- Cover for a loading opening through which an operator sets down wafer cassettes. The cassette should be visible with the lid shut.
- Datum: x from the hinge axis toward the free edge, y from the lid's middle, z up from the hood's top; mm.
- Opening in the 2 mm hood: x 6 to 280, y ±178.
- Two friction hinges at y ±80, 1.2 N m each. Their leaves take M4 screws at x 12.5, ±12.5 from each hinge's middle.
- A neighbouring lid begins at x 303.
- A magnetic switch under the hood at x 300, y 70 must sense the shut lid.
- One M4 knob for the fingers.
- Load: a 100 N push in the middle.
- Cleanroom; static charge would draw dust to the wafers.
- 40 a year.

Clear and free of static points to static-dissipative polycarbonate. I rout it from 5 mm sheet, which needs no tool.

The lid is 294 × 378 mm. It laps the opening by 3 mm at the hinge, 17 at the free edge and 11 at each end, and stops 6 mm short of its neighbour. The corners have a 6 mm radius.

It weighs 0.67 kg, about 1 N m about the hinges. Their 2.4 N m hold it at any angle.

A 100 N push in the middle bends it about 0.155 × 100 × 274²/(2300 × 5³) = 4 mm.

The magnet sits in a blind seat 6.1 mm across and 3 deep in the underside, at x 289, y 70. That is 11 mm to the side of the switch's middle, with only the hood's sheet between, and leaves 5 mm to the lid's edge. The four hinge screws and the knob get 4.5 mm holes.

The part in CadQuery (millimetres):

```python
"""Lid."""

import cadquery as cq

CLEAR = {3: 3.4, 4: 4.5, 5: 5.5, 6: 6.6}


def pair(half, middle=0):
    return (middle - half, middle + half)


LID_T = 5
LID_W = 294
LID_L = 378
LID_HINGES = [(0, y) for y in pair(80)]
MOVING_LEAF_SCREWS = [(12.5, y) for y in pair(12.5)]
LID_KNOB, LID_MAGNET, MAGNET_SEAT = (255, 0), (289, 70, 0), (6.1, 3)
LID_HOLES = [(hx + x, hy + y) for hx, hy in LID_HINGES for x, y in MOVING_LEAF_SCREWS]

lid = (
    cq.Workplane("XY")
    .center(3 + LID_W / 2, 0)
    .rect(LID_W, LID_L)
    .extrude(LID_T)
    .edges("|Z")
    .fillet(6)
    .faces(">Z")
    .workplane(origin=(0, 0, 0))
    .pushPoints(LID_HOLES + [LID_KNOB])
    .hole(CLEAR[4])
    .faces("<Z")
    .workplane(origin=LID_MAGNET)
    .hole(*MAGNET_SEAT)
)

result = lid
```
